- Weather cover between two arms of a drone, used at nose and tail; 100 a year.
- Datum: the drone's centre, on top of its deck; the cover points outward along its own middle line.
- Deck: edge 104 mm out on that line, with M3 threads 97 mm out and 20 mm either side.
- The arms run at 30° either side of the line. Keep 20 mm from their axes.
- On the deck, a fairing's foot ends 89 mm out at the nose. The arms' locks swing 3 mm above the deck, up to 30 mm from the arms' axes; stay below them.
- Shield the electronics from rain down to 64 mm below the deck. A bay begins 82 mm below it.
- Propellers sweep above from 248 mm out; stay within 220 mm.
- Load: rotor wash and handling.
- Every gram is lifted for hours.

Rotor wash and hands load this cover only lightly, so mass decides: 1 mm 5052-H32 sheet, about 54 g. It is laser cut, bent twice, brushed at the edges and painted.

- The flat top runs from 90 to 160 mm out and takes two screws through 3.4 mm holes.
- A 46 mm slope falls at 44° and sheds the water. A 35 mm upright skirt follows and ends about 68 mm below the deck, past the electronics and clear of the bay.
- The sides of the top and slope spread at 30°, so each edge runs beside its arm, 21 to 23 mm from the axis. The width grows from 51 mm at the inner edge to 173 mm at the skirt.
- The two bends have one thickness as inside radius. They run parallel to the deck's edge, so they stiffen the sheet across its width, but not against bending up or down at the deck.
- Lifted at the skirt, 97 mm beyond the screws, the cover bends for good at about 17 N: less the two holes, 59 − 2 × 3.4 = 52 mm of width carry the load, 17 × 97 / (52 × 1² / 6) = 190 MPa, and 5052-H32 yields at about 190 MPa. The drone must not be lifted by its covers.
- The skirt's lower corners are rounded at 7 mm.

CAD program (OpenSCAD, mm):

```openscad
// Nose cover.

$fn = 96;

COVER_T = 1;
COVER_IN = 90;
COVER_GAP = 23;
COVER_SCREWS = [for (s = [-1, 1]) [97, s * 20]];

top = 160;
slope = 46;
angle = 44;
skirt = 35;

steps = 24;  // facets of each bend and rounded corner
eps = 0.01;

// Half the width at a distance from the centre; the edges run beside the arms.
function half(distance) = (distance * sin(30) - COVER_GAP) / cos(30);

first = half(top);
second = half(top + slope * cos(angle) + 3);

// An outline from its half at +x.
function both(points) =
    concat(points, [for (i = [len(points) - 1 : -1 : 0]) [-points[i][0], points[i][1]]]);

function arc(centre, r, start, end) =
    [for (i = [0 : steps])
        let (a = start + (end - start) * i / steps)
        centre + r * [cos(a), sin(a)]];

module sheet(points) {
    linear_extrude(COVER_T) polygon(points);
}

// Bends a sheet down at y = 0, with one thickness as inside radius.
// Its children stand on the next face: x along the bend from its middle, y away from it.
module bend(width, angle) {
    inner = COVER_T;
    outer = 2 * COVER_T;
    lap = eps * [cos(angle), -sin(angle)];
    end = [sin(angle), cos(angle)];

    translate([0, 0, -COVER_T]) {
        rotate([90, 0, 90])
            linear_extrude(width, center = true)
                polygon(concat(
                    [[-eps, inner], [-eps, outer]],
                    arc([0, 0], outer, 90, 90 - angle),
                    [outer * end + lap, inner * end + lap],
                    arc([0, 0], inner, 90 - angle, 90)
                ));
        rotate([-angle, 0, 0])
            translate([0, 0, COVER_T])
                children();
    }
}

module top_face() {
    r = 3;
    turn = atan2(top - 4 - COVER_IN, first - half(COVER_IN));
    difference() {
        sheet(both(concat(
            arc([half(COVER_IN) - r * tan(turn / 2), -COVER_IN - r], r, 90, 90 - turn),
            [[first, -top + 4], [first, -top]]
        )));
        for (p = COVER_SCREWS)
            translate([p[1], -p[0], -eps])
                cylinder(d = 3.4, h = COVER_T + 2 * eps);
    }
}

module slope_face() {
    sheet(both([[first, 0], [second, slope - 3], [second, slope]]));
}

module skirt_face() {
    r = 7;
    sheet(both(concat(
        [[second, 0]],
        arc([second - r, skirt - r], r, 0, 90)
    )));
}

// One facet: a flat top, a slope and a skirt.
module make_cover() {
    top_face();
    translate([0, -top, 0])
        rotate([0, 0, 180])
            bend(2 * first, angle) {
                union() {
                    slope_face();
                    translate([0, slope, 0])
                        bend(2 * second, 90 - angle)
                            skirt_face();
                }
            }
}

make_cover();
```
